- The core of the last link in each finger and the thumb of a robot hand. A hollow cap covers it.
- Origin on the end joint's axis (Y), Z to the tip, +X to the palm side.
- Joint: the previous bone's tongue is 2.8 mm thick with a 4 mm end radius, and has a groove for the cord, 1.1 mm wide and down to a radius of 2.4 mm. Its spacer holds two flanged ball bearings 3.4 mm apart, each 2 × 5 × 2.3 mm with a 6.1 × 0.6 mm flange. These turn with the tip. Range −10 to 70°.
- One 0.5 mm cord closes the joint. It arrives from the previous bone's eye at x = 3, z = −5.6, and pulls up to 35 N. It must be replaceable with the finger assembled.
- Cap: 8.5 mm wide inside, x = −4.25 to 4.65, with 1.9 mm bevels along the two palm-side corners, held by one 2 mm screw along Y at z = 7. A 2.2 mm hole in its +Y side at x = 1.7, z = 9.4 gives access to the cord's knot.
- Fingertip load: 1.5 N at z = 22, towards −X.
- Quantity: 100 a year.

Only the joint, the cord and the cap's screw need a bone, so it stops at z = 14 and the cap forms the rest of the tip. The load asks 1.5 × 22 = 33 N mm, or 11 N in the cord at a 3 mm lever.

I print it in PA12. The fork is reamed in line and spot-faced, and the cord hole is drilled. The two cheeks are as thick as the bearings, 2.3 mm, which makes 8 mm over all with the flanges flush. The slot ends at z = 4.3 and clears the tongue's round end by 0.3 mm.

On the palm side the foot is cut back by 62°, so the bone keeps clear as the joint closes.

The cord's eye begins at x = 3, z = 5.6, which mirrors the eye below the joint. It leans inward from there, so the cord turns little at its mouth when the joint is bent. The knot lies in a 2.2 mm pocket that is open to one side, where a new cord can be tied.

The part in build123d (millimetres):

```python
"""Fingertip bone."""

import math
from build123d import *

PRESS = 0.05
SMALL_PILOT = 1.6
F682 = (2, 5, 2.3, 6.1, 0.6)
FLANGE_ROOM = 0.2  # a spot face over its bearing's flange
CORD_HOLE = 1
KNOT_HOLE = 2.2
SHORT, LINK, LONG, TIP = 22, 30, 45, 29
TIP_BONE = 14
BONE_R, BONE_FRONT, BONE_EDGE = 4, 4.4, 1.8
FORK = 3.4
CROTCH = 4.3
VEE = 62  # the palm side is cut back by this angle at each joint
GUIDE_X, GUIDE_Z, KNOT_X, KNOT_Z = 3, 5.6, 1.7, 9.4  # the flexor's eyes in the faces of the V, and its knot
SCREW_Z = {SHORT: 7, LINK: 14.5, LONG: 26, TIP: 7}  # the screw of each link's cover, by the link's length; the tip's cover is the cap
LOW = (Align.CENTER, Align.CENTER, Align.MIN)
CUT = Mode.SUBTRACT
FAR = 60


def tan(degrees):
    return math.tan(math.radians(degrees))


def facing(at, direction):
    """A place whose Z axis points along direction."""
    return Location(Plane(at, z_dir=direction))


def block(x, y, z, mode=Mode.ADD):
    """A box between the given limits."""
    with Locations((sum(x) / 2, sum(y) / 2, sum(z) / 2)):
        Box(abs(x[1] - x[0]), abs(y[1] - y[0]), abs(z[1] - z[0]), mode=mode)


def boss(start, end, diameter, mode=Mode.ADD):
    along = Vector(end) - Vector(start)
    with Locations(facing(start, along)):
        Cylinder(diameter / 2, along.length, align=LOW, mode=mode)


def hole(start, end, diameter):
    boss(start, end, diameter, CUT)


def seat(mouth, end, diameter, lead_in=0.3):
    """A bore with a lead-in chamfer at its mouth."""
    hole(mouth, end, diameter)
    with Locations(facing(mouth, Vector(end) - Vector(mouth))):
        Cone(diameter / 2 + lead_in, diameter / 2, lead_in, align=LOW, mode=CUT)


def flanged_seat(mouth, end, size):
    """A through seat; the bearing's flange stops in a spot face, flush with the mouth."""
    shoulder = Vector(mouth) + (Vector(end) - Vector(mouth)).normalized() * size[4]
    hole(mouth, shoulder, size[3] + FLANGE_ROOM)
    seat(shoulder, end, size[1] - PRESS)


def prism(plane, corners, limits, mode=Mode.ADD):
    """A polygon on a plane, extruded between two heights above it."""
    with BuildSketch(plane.offset(limits[0])) as outline:
        Polygon(*corners, align=None)
    extrude(outline.sketch, limits[1] - limits[0], dir=plane.z_dir, mode=mode)


FLEXOR_EYE = (Vector(GUIDE_X, 0, GUIDE_Z), Vector(KNOT_X, 0, KNOT_Z))  # leans out, so that the cord turns little at its mouth when the joint is bent


def beyond(start, end, share):
    """On the line through two points, this share of the way from the first to the second."""
    return Vector(start) + (Vector(end) - Vector(start)) * share


def flexor_knot():
    """Open to the +Y side, in line with the cap's hole, so that a cord is changed with the finger whole."""
    hole((KNOT_X, -KNOT_HOLE / 2, KNOT_Z), (KNOT_X, FAR, KNOT_Z), KNOT_HOLE)


def fork_end(gap=FORK, size=F682):
    """The two cheeks at a bone's foot with their bearing seats, and the eye and knot of its flexor."""
    block((-FAR, FAR), (-gap / 2, gap / 2), (-FAR, CROTCH), CUT)
    for side in (-1, 1):
        flanged_seat((0, side * (gap / 2 + size[2]), 0), (0, 0, 0), size)
        corner = [(BONE_FRONT - BONE_EDGE - 1, side * (BONE_R + 1)), (BONE_FRONT, side * (BONE_R - BONE_EDGE)), (BONE_FRONT, side * (BONE_R + 1))]
        prism(Plane.XY, corner, (CROTCH, FAR), CUT)
    hole(beyond(*FLEXOR_EYE, -0.4), FLEXOR_EYE[1], CORD_HOLE)
    flexor_knot()


def bone_blank(top, half):
    """A bone's foot, cut back on the palm side; top holds the corners that close its outline."""
    with BuildSketch(Plane.XZ) as outline:
        Polygon((-BONE_R, 0), (0, 0), (BONE_FRONT, BONE_FRONT * tan(VEE)), *top, align=None)
        Circle(BONE_R)
    extrude(outline.sketch, half, both=True)


with BuildPart() as part:
    bone_blank([(BONE_FRONT, TIP_BONE), (-BONE_R, TIP_BONE)], BONE_R)
    fork_end()
    hole((0, -FAR, SCREW_Z[TIP]), (0, FAR, SCREW_Z[TIP]), SMALL_PILOT)

result = part.part
```
